- This piece stands an idler wheel's inner bearing off the side wall of a small tracked robot. It is clamped and doesn't turn.
- Datum: the wall's outside face; distances outward, in mm.
- An M4 bolt runs through it, from a slot in the wall 16 long and 4.3 wide.
- The bearing's face is at 17.8. Its inner ring is 4 inside and 5.6 outside. Its shields lie 0.3 below the face out to 7.6 across; beyond that is the outer ring, which turns.
- From 16.4 outward, screw heads on the wheel turn round the axle and leave a free space 12.4 across.
- Track pull of up to 37 N acts 29.3 from the wall.
- The track is retensioned by sliding the bolt along its slot.
- Needed: 4,000 a year.

The sleeve has to be wide at the wall and narrow at the bearing, so it is turned with a step, in 6061-T6.

The body is 10 mm across. After its 0.3 mm chamfers it still bears on 2.5 mm of wall either side of the slot, wherever the bolt is set. The track's pull makes 37 × 29.3 = 1,084 N mm at the wall. That would put about 170 MPa in a bare 4 mm bolt; clamped against the wall, the wide sleeve shares the bending.

The last 1.5 mm is a nose 6 mm across. It presses on the inner ring and passes over the sunken shields, so the outer ring turns freely. The body stops at 16.3 mm, short of the turning screw heads, and would clear them by 1.2 mm all round in any case.

The 4.1 mm bore slips over the bolt. The length of 17.8 mm sets the wheel's place.

The model, in FreeCAD:

```python
"""Axle sleeve. Stands the idler off the wall; its nose touches the inner ring only."""

import FreeCAD as App
import Part
from FreeCAD import Vector

WIDTH = 177.55
SHEET = 2
WALL_IN = 37.5
WALL_OUT = WALL_IN + SHEET
TRACK_W = 40
TOOTH_X = 9.5
TRACK_X = (WIDTH - TRACK_W) / 2
SPACER_L = 2 * TOOTH_X - SHEET
INNER_DISC_X = TRACK_X - SPACER_L / 2 - SHEET
LEAD_IN = 0.3
BEARING_FLANGE = (10.3, 1)
SLEEVE_D, SLEEVE_NOSE, SLEEVE_BORE = 10, (6, 1.5), 4.1
INNER_BEARING_X = INNER_DISC_X - BEARING_FLANGE[1]
AXLE_SLEEVE_L = INNER_BEARING_X - WALL_OUT

sleeve = Part.makeCylinder(SLEEVE_D / 2, AXLE_SLEEVE_L - SLEEVE_NOSE[1])
sleeve = sleeve.makeChamfer(LEAD_IN, [e for e in sleeve.Edges if isinstance(e.Curve, Part.Circle)])
sleeve = sleeve.fuse(Part.makeCylinder(SLEEVE_NOSE[0] / 2, AXLE_SLEEVE_L)).removeSplitter()
sleeve = sleeve.cut(Part.makeCylinder(SLEEVE_BORE / 2, AXLE_SLEEVE_L + 2, Vector(0, 0, -1)))

result = sleeve
Part.show(result)
```
